Three of these sliding jaws, 120° apart, carry the fingers of an air gripper, so 4,500 are needed a year. Each runs 4 mm radially in a hard-anodised T-slot (neck 7.7 mm; foot 6.5 mm high, 13 mm wide at its middle and 12 mm at roof and floor; floor 10.6 mm below the body's top), driven by a T-hook 5.7 mm wide and 2.6 mm thick on a 2.8 mm web, which leans inward going up at 33° to the gripper's axis and whose back crosses the slot floor 11.1 mm from that axis when closed. A cover lies on the body's top out to 9.5 mm from the axis, one M4 screw holds the finger, and up to 350 N acts radially 12 mm above the body, with guide play of 0.02 to 0.04 mm wanted.

Sliding under load at such small play calls for hard, ground faces. The jaw is milled from 16MnCr5, case-hardened below the finger thread, and ground to suit its own slot.

The feet are 12.6 mm wide with 0.3 mm chamfers at the inner end, so neighbouring jaws would touch with these ends 3.5 mm from the axis. Closing at 4 mm leaves about 0.9 mm between them. The nose is 9.9 mm high and passes 0.7 mm under the cover. The finger tab starts 10 mm from the axis when closed, 0.5 mm clear of the cover's edge.

The tab is 5.6 mm thick, which gives the M4 thread 1.4 diameters. At that hole, 7.6 mm below the load, 350 N bends the remaining 3.6 mm of width at about 140 MPa.

The slanted recess has 0.04 mm of play on the hook's thickness, and lips 2.3 mm thick pull the jaw in. A notch chamfers the lips' tips, so the hook finds its way in.

The model, in CadQuery:

```python
"""Jaw. x runs outward from the inner end; z = 0 is the sole."""

from math import cos, radians, sin
import cadquery as cq

LEAD_IN = 0.3
HARD_COAT = 0.025  # half of it grows out of each face, so it narrows a slot or bore by this much
NECK_W = 7.7
FOOT_H = 6.5
FOOT_W = 13
FOOT_EDGE_W = 12
FOOT_SLANT_H = 2
GUIDE_PLAY = 0.03 + HARD_COAT  # each jaw is ground to suit its coated slot, where 0.02 to 0.04 is left
JAW_L = 11.6
JAW_H = 20
JAW_CLOSED_R = 4  # from the axis to the closed jaw's inner end
NOSE_H = 9.9  # the part that runs under the top cover
TAB_T = 5.6
TAB_THREAD = 4
TAB_HOLE_Z = 15
TAB_ROOT_R = 0.5
FLANK_PLAY = 0.4  # the foot's barrelled flanks don't guide
WEDGE_ANGLE = 33  # to the axis
HOOK_R = 11.1  # where the hook's back meets the slot floor's level with the jaws closed
HOOK_T = 2.6
HOOK_PLAY = 0.04  # between ground faces; a tipping jaw bears in its slot before it can pinch the hook
RECESS_W = 6
RECESS_NECK_W = 3.2
LIP_T = 2.3
LIP_NOTCH_Z = 5.9  # a notch across the jaw's end chamfers the tips of its lips
LIP_NOTCH_DEPTH = 0.5
JAW_HOOK = (HOOK_R - JAW_CLOSED_R, 0)  # a point (x, z) of the hook's back in the jaw
THROUGH = 30


def polar(r, angle, z=0):
    return (r * cos(radians(angle)), r * sin(radians(angle)), z)


def hook_section(hook, angle=0):
    """A plane square to a hook's slope: x runs across the hook, y out of its back, z down the slope."""
    down = polar(sin(radians(WEDGE_ANGLE)), angle, -cos(radians(WEDGE_ANGLE)))
    return cq.Plane(origin=polar(hook[0], angle, hook[1]), xDir=polar(1, angle + 90), normal=down)


def mirrored(half):
    """The corners of a symmetric outline from those of its right half."""
    return half + [(-x, y) for x, y in reversed(half)]


def tee_outline(neck_w, edge_w, foot_w, foot_h, top):
    """The corners of a T with barrelled flanks that stands on y = 0."""
    return mirrored([(edge_w / 2, 0), (foot_w / 2, FOOT_SLANT_H), (foot_w / 2, foot_h - FOOT_SLANT_H),
                     (edge_w / 2, foot_h), (neck_w / 2, foot_h), (neck_w / 2, top)])


neck_w, foot_w, foot_h = NECK_W - GUIDE_PLAY, FOOT_W - FLANK_PLAY, FOOT_H - GUIDE_PLAY
jaw = (
    cq.Workplane("YZ")
    .polyline(tee_outline(neck_w, FOOT_EDGE_W - FLANK_PLAY, foot_w, foot_h, JAW_H))
    .close()
    .extrude(JAW_L)
)

# The nose steps down to pass under the top cover; its end has a lead-in all round
step = (
    cq.Workplane("XY", origin=(-TAB_T, 0, NOSE_H))
    .box(JAW_L, 2 * NECK_W, JAW_H, centered=(False, True, False))
    .edges("|Y and >X and <Z")
    .fillet(TAB_ROOT_R)
)
jaw = jaw.cut(step).faces("<X").edges().chamfer(LEAD_IN)

# Slanted T-recess for the hook
back = HOOK_PLAY / 2
front = -HOOK_T - HOOK_PLAY / 2
lip_end = front - LIP_T
recess = (
    cq.Workplane(hook_section(JAW_HOOK))
    .workplane(offset=-THROUGH)
    .polyline(mirrored([
        (RECESS_W / 2, back), (RECESS_W / 2, front),
        (RECESS_NECK_W / 2, front), (RECESS_NECK_W / 2, lip_end),
        (RECESS_W / 2, lip_end), (RECESS_W / 2, lip_end - JAW_L),
    ]))
    .close()
    .extrude(2 * THROUGH)
)
jaw = jaw.cut(recess)

# Notch that chamfers the tips of the lips
notch = (
    cq.Workplane("YZ", origin=(0, 0, LIP_NOTCH_Z))
    .slot2D(RECESS_W + 2 * LIP_NOTCH_DEPTH, 2 * LIP_NOTCH_DEPTH)
    .extrude(0.9 * LIP_NOTCH_DEPTH, taper=45)
)
jaw = jaw.cut(notch)

# Finger thread
thread = cq.Workplane("YZ", origin=(0, 0, TAB_HOLE_Z)).circle(TAB_THREAD / 2).extrude(THROUGH)
result = jaw.cut(thread)
```
